Drill sleeves must be held at a fixed slant on a block that is raised and lowered on a bar. The datum is the block's centre; x runs toward the knee.

1. Sleeves: one of 7 mm with its axis through x = 20, and at least five of 5.5 mm, parallel, within 11 mm. On their way to the bone, which lies in front, all lean 42 degrees toward the hip in the horizontal plane, and at least three must be lockable.
2. The bar's beams, 8 mm high, pass through from both ends; their tips are at x = -3.5 and 42. The block must travel 18 mm over them.
3. A fixed plate, open where the sleeves pass at every height of the block, lies 6.25 mm in front of the centre; the bar's end blocks stand at x = -69.5 and 69.5.
4. Vertical 4 mm uprights at x = -47 and 47 run in headed bushes of 6.47 mm, one in each rail, each held by an M2 screw from the front.
5. A vertical M4 lead screw at x = -12 lifts the block with up to 300 N. Its drive straddles the top and is fixed from front and back at x = -17 and -7, 16.75 mm above the centre: by a 2 mm dowel in front at x = -17, and by M2 screws in the other three places.
6. Wiped down. 20 a year.
7. Vertical marker wires pass through 6.5 mm windows in the beams at x = -62.5, -33 and 62.5, and must pass both rails. The upper rail has two 1.6 mm marker holes in front, at x = -53.5 and -41.5.

The beams decide the shape: two rails joined by a web that stands between the beam tips. The block is 39 mm high with 5.5 mm rails. That leaves 28 mm slots, and so 20 mm of travel over the 8 mm beams. The web runs from x = 0 to 38.5, 3.5 mm clear of each tip.

At 12 mm thick the block passes the front plate with 0.25 mm to spare, and the slanted holes still guide a sleeve over 12/cos 42° = 16 mm. Six 5.5 mm holes surround the 7 mm one, with at least 1.3 mm of metal between. Three M3 set screws from the top lock the upper sleeve of each column; the other four sleeves are not locked.

It is milled from 6061-T6 plate with 3 mm inside corners, and the sleeve holes are reamed on an angle plate. The lead screw bends the upper rail at the web: 300 x 12/(12 x 5.5²/6) = 60 MPa, well under yield.

The part in CadQuery (millimetres):

```python
"""Guide block. Holds the drill sleeves, slanted toward the femoral neck, and rides on the uprights."""

import math

import cadquery as cq

LEAD_IN = 0.3  # chamfer on bores and shaft ends
EDGE = 0.5  # chamfer round the guide block and the front plate
PIN_TIGHT = 0.02  # press fits of 2 mm pins
POINT = 0.3  # height of a drill's point, in diameters
ROOT_R = 3  # cutter's radius in the inside corners of beams and guide block
UPRIGHT_X = 47
LIFT_X = -12  # lead screw that lifts the block
WINDOW_X = (-62.5, -33, 62.5)
DOWEL_D = 2
BLOCK_END, BLOCK_H, RAIL_H = 67, 39, 5.5
BLOCK_W = 12  # narrower than the beams, so that it runs 0.25 clear of the front plate
WEB_X, RAIL_R = (0, 38.5), 1
CLUSTER_X, COLUMN, ROW = 20, 8, 9.5
SLANT = 42
SLEEVE_D, CENTRE_SLEEVE_D = 5.5, 7
CLUSTER = [(0, 0, CENTRE_SLEEVE_D), *((0, s * ROW, SLEEVE_D) for s in (1, -1)), *((c * COLUMN, s * ROW / 2, SLEEVE_D) for c in (-1, 1) for s in (1, -1))]
AIM = cq.Vector(math.sin(math.radians(SLANT)), math.cos(math.radians(SLANT)), 0)  # the sleeves' direction, away from the bone
LOCK_X, LOCK_SEAT_D, LOCK_SEAT_L = 19, 6.5, 2  # the middle one of the sleeve screws, and their counterbores
RAIL_WINDOW_D, STRIP_WINDOW_D, LIFT_HOLE_D = 5.5, 4, 4.5
MARK_X, MARK_D, MARK_L = (-53.5, -41.5), 1.6, 1.5  # marker holes in the upper rail
POST_BUSH_D = 6.5
CHEEK_X = 5

RAIL_Z, SLOT_Z = (BLOCK_H - RAIL_H) / 2, BLOCK_H / 2 - RAIL_H
BLOCK_HALF = [(WEB_X[1], SLOT_Z), (BLOCK_END, SLOT_Z), (BLOCK_END, BLOCK_H / 2),
              (-BLOCK_END, BLOCK_H / 2), (-BLOCK_END, SLOT_Z), (WEB_X[0], SLOT_Z)]
BLOCK_OUTLINE = BLOCK_HALF + [(x, -z) for x, z in reversed(BLOCK_HALF)]
SLEEVE_LOCKS = [(LOCK_X - COLUMN, ROW / 2), (LOCK_X, ROW), (LOCK_X + COLUMN, ROW / 2)]  # x and the height of the sleeve below

# workplanes on the outer faces, facing outward
front = cq.Workplane("XZ", origin=(0, -BLOCK_W / 2, 0))
back = cq.Workplane("ZX", origin=(0, BLOCK_W / 2, 0))
top = cq.Workplane("XY", origin=(0, 0, BLOCK_H / 2))
bottom = cq.Workplane(cq.Plane(origin=(0, 0, -BLOCK_H / 2), xDir=(1, 0, 0), normal=(0, 0, -1)))

web_corners = cq.selectors.BoxSelector(
    (WEB_X[0] - 1, -BLOCK_W / 2, -BLOCK_H / 2), (WEB_X[1] + 1, BLOCK_W / 2, BLOCK_H / 2)
)
part = (
    cq.Workplane("XZ", origin=(0, BLOCK_W / 2, 0))
    .polyline(BLOCK_OUTLINE)
    .close()
    .extrude(BLOCK_W)
    .edges("|Y")
    .edges(web_corners)
    .fillet(ROOT_R)
    .edges("|Y and (<X or >X)")
    .fillet(RAIL_R)
    .faces("|Y")
    .edges()
    .chamfer(EDGE)
)

# drill sleeves and their lock screws
for x, z, d in CLUSTER:
    start = cq.Vector(CLUSTER_X + x, 0, z) - AIM * BLOCK_W
    bore = cq.Workplane(cq.Plane(origin=start, xDir=(0, 0, 1), normal=AIM)).circle(d / 2).extrude(2 * BLOCK_W)
    part = part.cut(bore)
for x, z in SLEEVE_LOCKS:
    part = part.copyWorkplane(top).pushPoints([(x, 0)]).cboreHole(3, LOCK_SEAT_D, LOCK_SEAT_L, BLOCK_H / 2 - z)

# windows, post bushes and the lead screw's hole in the rails
windows = [(x, 0) for x in WINDOW_X]
posts = [(UPRIGHT_X, 0), (-UPRIGHT_X, 0)]
part = (
    part.copyWorkplane(top)
    .pushPoints(windows)
    .cskHole(RAIL_WINDOW_D, RAIL_WINDOW_D + 2 * LEAD_IN, 90, RAIL_H)
    .copyWorkplane(bottom)
    .pushPoints(windows)
    .cskHole(STRIP_WINDOW_D, STRIP_WINDOW_D + 2 * LEAD_IN, 90, RAIL_H)
    .copyWorkplane(top)
    .pushPoints(posts)
    .cskHole(POST_BUSH_D, POST_BUSH_D + 2 * LEAD_IN, 90, RAIL_H)
    .copyWorkplane(bottom)
    .pushPoints(posts)
    .cskHole(POST_BUSH_D, POST_BUSH_D + 2 * LEAD_IN, 90, RAIL_H)
    .copyWorkplane(top)
    .pushPoints([(LIFT_X, 0)])
    .hole(LIFT_HOLE_D, RAIL_H)
)

# cross holes for screws and the dowel
part = (
    part.copyWorkplane(front)
    .pushPoints([(x, side * RAIL_Z) for x in (UPRIGHT_X, -UPRIGHT_X) for side in (1, -1)])
    .hole(2, BLOCK_W / 2)
    .copyWorkplane(front)
    .pushPoints([(LIFT_X + CHEEK_X, RAIL_Z)])
    .hole(2, BLOCK_W)
    .copyWorkplane(back)
    .pushPoints([(RAIL_Z, LIFT_X - CHEEK_X)])
    .hole(2, BLOCK_W / 2)
    .copyWorkplane(front)
    .pushPoints([(LIFT_X - CHEEK_X, RAIL_Z)])
    .hole(DOWEL_D - PIN_TIGHT, BLOCK_W / 2)
)

# marker holes, with the drill's point
for x in MARK_X:
    mark = (
        cq.Workplane("XY", origin=(x, -BLOCK_W / 2, RAIL_Z))
        .polyline([(0, 0), (MARK_D / 2, 0), (MARK_D / 2, MARK_L), (0, MARK_L + POINT * MARK_D)])
        .close()
        .revolve(360, (0, 0, 0), (0, 1, 0))
    )
    part = part.cut(mark)

result = part
```
